A small optical sensor looks down at a strip of reflector tape, 40 mm wide and about 400 mm away, to tell whether a pod covers it. Design the piece that holds and aims it.

Datum is a point on the front face of a vertical, 10 mm thick plate. The sensor is 12 mm across and 14 long, with an M6 stud, 6 long, on its back. Its lens must sit 18.5 in front of the plate and 3 below the datum, looking forward and 70° down. The plate has two countersunk M5 holes from behind, 20 apart and 11.5 above the datum. That pair is turned 15° about the datum, to lean the beam inward; the other side of the machine is turned the opposite way.

A cover lies 22 in front of the plate. From about 2 below the datum it slopes back under the sensor, 26° down. A 15 mm hole, centred on the datum and square to the plate, runs through both faces; the sensor's lens end stands in it and looks out through it. A circuit board's edge lies 20 above the datum. Yearly need: 800.

Aim matters most: at 400 mm, one degree moves the spot 7 mm on a 40 mm tape. A bent bracket could be knocked out of line, so I choose a solid wedge whose underside is the aiming face. It is milled square to the 70° line of sight and needs no adjustment.

The block is 30 wide and 20.5 deep, with its top 16 above the datum. It is about 11 thick at the plate and 3.4 at the front. The sensor's stud screws square into the slanted face through about 6 mm of metal, as long as the stud.

Two M5 threads, 7 deep, enter the thick back edge. Because the plate's holes make the 15° lean, the block is symmetrical and one piece serves both sides. Turned, its highest corner reaches 19.3, just under the circuit board.

It is milled from 6061, tapped in a jig and anodised.

The model, in OpenSCAD:

```openscad
// Sensor block.

$fn = 96;

SIDES = [-1, 1];
PITCH = 0.8;  // M5, ISO 261 coarse
POD_SENSOR_DIP = 70;
POD_SENSOR_L = 14;
POD_SENSOR_LENS = [-18.5, -3];  // y, z
SENSOR_BLOCK = [30, 20.5, 16];  // width, depth and upper face
SENSOR_BLOCK_SCREWS = [for (s = SIDES) [s * 10, 11.5]];  // x, z
POD_SENSOR_SEAT = POD_SENSOR_LENS + POD_SENSOR_L * [cos(POD_SENSOR_DIP), sin(POD_SENSOR_DIP)];
eps = 0.01;

// A hole along +z from the origin, open at its mouth.
module drill(d, depth) {
    translate([0, 0, -eps]) cylinder(d = d, h = depth + eps);
}

// Blind threads, drilled two pitches deeper.
module tap(m, pitch, depth) {
    drill(m, depth);
    drill(m - pitch, depth + 2 * pitch);
}

// Its slanted underside aims a pod sensor.
module sensor_block() {
    w = SENSOR_BLOCK[0];
    depth = SENSOR_BLOCK[1];
    top = SENSOR_BLOCK[2];
    seat = POD_SENSOR_SEAT;
    face = [for (y = [-depth, 0]) [y, seat[1] + (seat[0] - y) / tan(POD_SENSOR_DIP)]];

    difference() {
        rotate([90, 0, 90])
            linear_extrude(w, center = true)
                polygon(concat([[0, top], [-depth, top]], face));

        translate([0, seat[0], seat[1]])
            rotate([POD_SENSOR_DIP - 90, 0, 0])
                drill(6, top);

        for (p = SENSOR_BLOCK_SCREWS)
            translate([p[0], 0, p[1]])
                rotate([90, 0, 0])
                    tap(5, PITCH, 7);
    }
}

sensor_block();
```
